Each double door of a 10 kV substation needs a sign that warns passers-by of the voltage behind it.

- It must be known as a warning by its outline, before the words can be read. Below the symbol it needs a strip for one line of words, at least 120 x 20 mm.
- It sits on the left leaf, a flat, powder-coated steel skin, centred on the leaf's width, with its lower edge 1147 mm above the ground.
- The skin must not be pierced: the leaf is hollow, and rain must stay out.
- Free field on the leaf: 708 to 1560 mm above the ground, and up to 123 mm right of the leaf's middle, where the lock's handle sweeps.
- Sun and rain for the life of the building; no sharp corners at hand height.
- 600 a year.

A triangle says "warning" at a distance, and words need a straight band. The plate joins both in one outline: a strip 150 mm wide and 30 mm high with a triangle on top, about 169 mm high in all. Its right edge stays 48 mm from the sweep of the lock's handle.

I cut it by laser from 1 mm aluminium 5052. A scratch or a bare cut edge does not rust, so no brown streaks run down the door. All five corners are rounded to 3 mm, as people brush past at this height.

It has no holes, because the skin behind it may not be pierced; it is glued on. The plate weighs 15,150 mm² x 1 mm x 2.7 g/cm³ = 41 g, which is nothing for an adhesive over that area. The face is painted in a warning colour. That alone does not name the danger: a plate with paint only would bear neither symbol nor words. So I have it screen printed before it is glued on: the yellow triangle with black edge and lightning flash (ISO 7010 W012), 130 mm wide, 5 mm above the strip, where the plate is still 145 mm wide, and "HIGH VOLTAGE" in black on the strip. Both are in opaque inks that stand sun and rain.

The model, in build123d:

```python
"""Warning sign."""

from build123d import *

def push(sketch, axis, span, mode=Mode.ADD, at=Location()):
    """Extrudes a sketch over a span."""
    plane = {"X": Plane.YZ.offset(min(span)), "Y": Plane.XZ.offset(-max(span)), "Z": Plane.XY.offset(min(span))}[axis]
    plane = Plane(at * plane.location)
    extrude(plane * sketch, amount=abs(span[1] - span[0]), dir=plane.z_dir, mode=mode)


def prism(points, axis, span, mode=Mode.ADD, radius=0, at=Location()):
    with BuildSketch() as sketch:
        Polygon(*points, align=None)
        if radius:
            fillet(sketch.vertices(), radius)
    push(sketch.sketch, axis, span, mode, at)


# Painted, then printed before it is glued on: ISO 7010 W012 above the strip, "HIGH VOLTAGE" on it.
with BuildPart() as p:
    prism([(-75, 0), (75, 0), (75, 30), (0, 172), (-75, 30)], "Y", (-1, 0), radius=3)

result = p.part
```
